- The choke rod of a carburettor passes through a slot in the deck under the air cleaner. This part keeps unfiltered, dusty air from entering there.
- Rod: 2.5 mm wire, nearly upright. It slides about 13 mm lengthwise, and at deck level swings 2 mm to the right and back.
- Slot at the deck's underside, from the rod's centre at rest: 2.2 mm to the left, 3.7 mm to the right, 2.7 mm to the front, 5.2 mm to the rear.
- A barrel wall stands under the deck, 4.5 mm in front of the rod.
- It must hardly load the choke, which the driver works by a cable and a lever at the rod's foot.
- Petrol vapour, up to 100 °C.
- One per carburettor, 30,000 a year.

The rod both slides and swings, so the seal must follow it softly. Felt does this with little drag and needs no moving carrier. I use a 3 mm pad, glued to the underside of the deck.

The pad is 12.2 x 12.9 mm. It overlaps the slot by about 3 mm on three sides. In front it has only 1.6 mm, because the barrel wall is close.

A 2.5 mm hole fits the rod at rest. From it a knife cut without width runs to 3.5 mm right of the hole's centre, the way the rod swings and just past the 3.25 mm that the rod's edge reaches; the felt parts there instead of being dragged along. The cut closes when the rod is back in its hole, where a slit 1.2 mm wide would leave about 2.7 mm² open to dusty air even with the choke off. The model shows the cut 0.02 mm wide, only to make it visible. At half choke the rod still uncovers about 4 mm² of the hole behind it, while the engine warms up.

The outline is cut in one stroke on a steel-rule die, with 2 mm corners that are less likely to peel. The glue and the wear at the hole are its weak points.

The model, in FreeCAD:

```python
"""Dust seal. x runs to the right, y to the rear and z up from the pad's lower face; the rod's centre at rest is at x 3.7, y 45.4."""

import FreeCAD as App
import Part
from FreeCAD import Vector
from math import cos, radians, sin


def polar(r, angle):
    return r * cos(radians(angle)), r * sin(radians(angle))


DECK = 91.5
DECK_T = 2.5
CHOKE_X = -5.5
CHOKE_Z = 107
CHOKE_PIN = polar(11, -37)
WIRE = 2.5
ROD_Y, SEAL_T = 45.4, 3
PIVOT = (-13, 62)
CONTROL_PIN = polar(19, -20)

ROD_TOP = Vector(CHOKE_X + CHOKE_PIN[0], 0, CHOKE_Z + CHOKE_PIN[1])
ROD_FOOT = Vector(PIVOT[0] + CONTROL_PIN[0], 0, PIVOT[1] + CONTROL_PIN[1])

rod = ROD_FOOT + (ROD_TOP - ROD_FOOT) * ((DECK - DECK_T - SEAL_T / 2 - ROD_FOOT.z) / (ROD_TOP.z - ROD_FOOT.z))

hole = Part.makeCylinder(WIRE / 2, SEAL_T, Vector(rod.x, ROD_Y, 0))
# a knife cut, which takes no felt away; drawn 0.02 wide only to show it
slit = Part.makeBox(3.5, 0.02, SEAL_T, Vector(rod.x, ROD_Y - 0.02 / 2, 0))
seal = Part.makeBox(11 + 1.2, 54 - 41.1, SEAL_T, Vector(-1.2, 41.1, 0))
seal = seal.makeFillet(2, [e for e in seal.Edges if e.BoundBox.ZLength > SEAL_T / 2])
seal = seal.cut(hole).cut(slit)

result = seal
Part.show(result)
```
